The filling mouth of a drone's 16 litre spray tank. Heights are from the tank's outer skin.
- The tank is HDPE with a 3 mm wall and has a round 80 mm hole in a flat area. The joint must be permanent and tight.
- A screw cap fits over the outside, with a 90 x 3 mm thread, 12 mm long. Closed, its lower edge is 9.6 mm up and its foam ring, 75 mm inside and 90.6 mm outside, is pressed on this part's top, 26 mm up.
- A strainer basket hangs inside. Its rim is 79.4 mm across and 1.5 mm thick, its body 73 mm at the top. It must lift out, and its rim may not stand proud.
- The cap is tightened by hand with about 2 N m.
- Farm chemicals; 300 a year.

Only the same plastic welds reliably to the tank, so the neck is HDPE. At 300 a year I turn it from stock; a mould with an outside thread would not pay.

A flange, 98 mm across and 4 mm thick, rests on the tank and is spin-welded to it. Below it a spigot, 79.5 mm across and 3 mm long, centres the neck in the hole and ends level with the inside of the wall. It has 0.25 mm all round to spin in: at the hole's own 80 mm it would have no play, and could bind and melt there before the flange is down.

The outer thread starts 9 mm up and runs to the top, so all 12 mm of the cap's thread engage. A groove to 86 mm between flange and thread gives the tool room to run out.

The bore is 75 mm, just clear of the basket's body. At the top it opens to 80 mm for 1.5 mm, so the strainer's rim sits flush on a 2.5 mm ledge and the cap's ring seals over it.

The model, in CadQuery:

```python
"""Filler neck."""

import cadquery as cq

LEAD_IN = 0.6
TANK_WALL = 3
FILLER_D = 80
SPIGOT_D = 79.5  # leaves 0.25 all round to spin in the tank's hole
NECK_D = 90
NECK_H = 26
NECK_FLANGE = (98, 4)
NECK_RELIEF, NECK_BORE_D, STRAINER_RIM = (86, 5), 75, 1.5


def turned(profile):
    """A solid of revolution from a closed list of (diameter, place along the axis)."""
    return (
        cq.Workplane("XZ")
        .polyline([(d / 2, s) for d, s in profile])
        .close()
        .revolve(360, (0, 0, 0), (0, 1, 0))
    )


NECK_OUTSIDE = [
    (NECK_D - 3.6, NECK_H),
    (NECK_D, NECK_H - 1.8),
    (NECK_D, NECK_FLANGE[1] + NECK_RELIEF[1]),
    (NECK_RELIEF[0], NECK_FLANGE[1] + NECK_RELIEF[1]),
    (NECK_RELIEF[0], NECK_FLANGE[1]),
    (NECK_FLANGE[0], NECK_FLANGE[1]),
    (NECK_FLANGE[0], 0),
]
NECK_SPIGOT = [(SPIGOT_D - 2 * LEAD_IN, -TANK_WALL), (SPIGOT_D, LEAD_IN - TANK_WALL), (SPIGOT_D, 0)]
NECK_BORE = [(FILLER_D, NECK_H), (FILLER_D, NECK_H - STRAINER_RIM), (NECK_BORE_D, NECK_H - STRAINER_RIM), (NECK_BORE_D, -TANK_WALL)]

result = turned(NECK_OUTSIDE + NECK_SPIGOT[::-1] + NECK_BORE[::-1])
```
